- A hollow drive shaft through a robot's forearm, from a gear at the elbow to a splined socket at the wrist.
- Datum X = 0: front face of its only ball bearing (25 x 52 x 15 mm). The elbow is at +X.
- On the elbow side: bearing to X = 15, loose spacer to 107, then a gear with a 24.98 mm keyed bore. The shaft must end before X = 128.
- Wrist side: socket X = −591 to −571, for a module 1 spline of 28 teeth with 20° flanks. Free depth behind it to X = −593, where another shaft's end turns. It also supports this end.
- The joint slides when the aluminium forearm warms.
- Another shaft, 14 mm across, runs inside at its own speed.
- Narrowest passage outside, on the wrist side of the bearing: 44 mm.
- 15 N m peak, 1,750 rpm.
- 400 a year.

The inner shaft asks for a 16 mm bore, 1 mm clear all round. The 28-tooth spline has a 30 mm tip, so drawn 42CrMo4 tube of 30 x 16 mm can keep its skin over most of the length. Only the ends are machined.

The span is about 590 mm. The first whirling speed is (π/2) / 0.59² x 5,170 x 0.0085 = 198 rev/s, or 11,900 rpm, far above 1,750, so no middle bearing is needed.

At the elbow a journal of 25.01 mm makes the bearing's shoulder and runs on through spacer and gear to X = 126.5. A low key, 8 x 5 mm, needs a seat only 3.1 mm deep and leaves 1.4 mm to the bore. The normal 7 mm key would leave 0.5 mm.

The spline is 20 mm long, starts at X = −590, and engages over 19 mm with 3 mm free ahead, so it can slide either way. A groove of 25.4 mm behind the teeth lets the hob run out.

The part in build123d (millimetres):

```python
"""Bend tube, along z from its wrist end: z = 0 is the brief's X = -590, and the elbow is at +z.

TUBE_START, TUBE_BEARING, TUBE_END and TUBE_KEYS are counted from the wrist's centre, at X = -735.
"""

import math
from typing import NamedTuple
from build123d import *

X = Vector(1, 0, 0)
Z = Vector(0, 0, 1)


class Wheels(list):
    """An outline drawn anticlockwise round circles (u, v, radius), like a belt; a negative radius is a hollow."""

    def circles(self, inset):
        return [(Vector(u, v), r - inset) for u, v, r in self]

    def face(self, inset=0):
        circles, normals, edges = self.circles(inset), [], []
        pairs = list(zip(circles, circles[1:] + circles[:1]))
        for (a, ra), (b, rb) in pairs:
            normals.append((b - a).normalized().rotate(Axis.Z, -math.degrees(math.acos((ra - rb) / (b - a).length))))
        for k, ((a, ra), (b, rb)) in enumerate(pairs):
            before, after = normals[k - 1], normals[k]
            if ra:
                edges.append(Edge.make_tangent_arc(a + before * ra, Z.cross(before), a + after * ra))
            edges.append(Edge.make_line(a + after * ra, b + after * rb))
        return Face(Wire(edges))


def slot(u, v, length, width):
    return Wheels([(u - (length - width) / 2, v, width / 2), (u + (length - width) / 2, v, width / 2)])


class Round(NamedTuple):
    """A turned piece from z = 0 up: (diameter, where it ends) outside and inside."""
    outside: list
    inside: list = ()
    edge: float = 0.5
    neck: tuple = ()  # the groove in which a hob runs out or a set screw bears: diameter, from, to
    relief: tuple = ()  # the groove in a blind bore in which a slotting tool runs out

    @property
    def length(self):
        return self.outside[-1][1]

    def contour(self, inner=False):
        """(diameter, z) along the outside or the bore, with a chamfer on each edge that stands proud."""
        steps, sign, points, start = (self.inside or [(0, self.length)]) if inner else self.outside, -1 if inner else 1, [], 0
        for k, (d, end) in enumerate(steps):
            a, b = (min(self.edge, max(sign * (d - steps[n][0]) / 4, 0)) if 0 <= n < len(steps) else self.edge for n in (k - 1, k + 1))
            plain = inner and d < 11.5  # a drilled hole
            points += [(d - 2 * sign * a, start), (d, start + a)] if a and not plain else [(d, start)]
            points += [(d, end - b), (d - 2 * sign * b, end)] if b and not plain else [(d, end)]
            start = end
        return points


SEAT = 0.01
KEYS = {12: (4, 4, 2.5), 17: (5, 5, 3), 19: (6, 6, 3.5), 24: (8, 7, 4), 25: (8, 5, 3.1), 35: (10, 8, 5)}  # DIN 6885 (25: its low form) by shaft: width, height, depth in the shaft
BACKLASH = 0.1  # by which the teeth of splines and mitre gears are thinned
BEND_SPLINE = (1, 28)
TUBE = 25


def tip(module, teeth):
    return module * (teeth + 2)


TUBE_START, TUBE_BEARING, TUBE_END = 145, 735, 861.5
BEND_TUBE = Round([(tip(*BEND_SPLINE), TUBE_BEARING - TUBE_START), (TUBE + SEAT, TUBE_END - TUBE_START)], [(16, TUBE_END - TUBE_START)], neck=(25.4, 20, 35))
TUBE_KEYS = (50.5, 851.5)
TUBE_KEY = 18


def turned(profile, plane=Plane.XY, mode=Mode.ADD):
    """Revolves (diameter, height) points about the plane's normal."""
    section = Face(Wire.make_polygon([plane.from_local_coords((d / 2, 0, h)) for d, h in profile]))
    revolve(section, Axis(plane.origin, plane.z_dir), mode=mode)


def disc(d, z0, z1, plane=Plane.XY, bore=0, mode=Mode.ADD):
    turned([(bore, z0), (d, z0), (d, z1), (bore, z1)], plane, mode)


def prism(outline, plane, height, inset=0, mode=Mode.ADD):
    extrude(plane * outline.face(inset), height, dir=plane.z_dir, mode=mode)


def lathed(shape):
    turned(shape.contour() + shape.contour(inner=True)[::-1])
    if shape.neck:
        disc(2 * shape.neck[0], *shape.neck[1:], bore=shape.neck[0], mode=Mode.SUBTRACT)
    if shape.relief:
        disc(*shape.relief, mode=Mode.SUBTRACT)


def key_plane(shaft, z):
    """The floor of a shaft's key seat."""
    return Plane((shaft / 2 - KEYS[shaft][2], 0, z), x_dir=Z, z_dir=X)


def key(shaft, length, plane, mode=Mode.ADD):
    prism(slot(0, 0, length, KEYS[shaft][0]), plane, KEYS[shaft][1], mode=mode)


def half_tooth(module, teeth, r, backlash=BACKLASH):
    """Half the angle, in degrees, that a 20 degree involute tooth takes at radius r."""
    def involute(a):
        return math.tan(a) - a
    pitch, pressure = module * teeth / 2, math.radians(20)
    return math.degrees((math.pi * module / 2 - backlash) / (2 * pitch) + involute(pressure) - involute(math.acos(min(pitch * math.cos(pressure) / r, 1))))


def hobbed(module, teeth, z0, z1, backlash=BACKLASH):
    """Cuts the tooth gaps; a tooth stands on +x."""
    pitch = module * teeth / 2
    radii = (pitch - 1.25 * module, pitch, pitch + 1.05 * module)
    lower = [Vector(r, 0, z0).rotate(Axis.Z, half_tooth(module, teeth, r, backlash)) for r in radii]
    upper = [Vector(r, 0, z0).rotate(Axis.Z, 360 / teeth - half_tooth(module, teeth, r, backlash)) for r in radii]
    gap = Face(Wire([Edge.make_three_point_arc(*lower), Edge.make_tangent_arc(lower[2], Z.cross(lower[2]), upper[2]), Edge.make_three_point_arc(*upper[::-1]), Edge.make_line(upper[0], lower[0])]))
    extrude([gap.rotate(Axis.Z, 360 * k / teeth) for k in range(teeth)], z1 - z0, dir=Z, mode=Mode.SUBTRACT)


TUBE_SEAT = TUBE_KEYS[1] - TUBE_START

with BuildPart() as tube:
    lathed(BEND_TUBE)
    key(TUBE, TUBE_KEY, key_plane(TUBE, TUBE_SEAT), Mode.SUBTRACT)
    hobbed(*BEND_SPLINE, 0, BEND_TUBE.neck[1])

result = tube.part
```
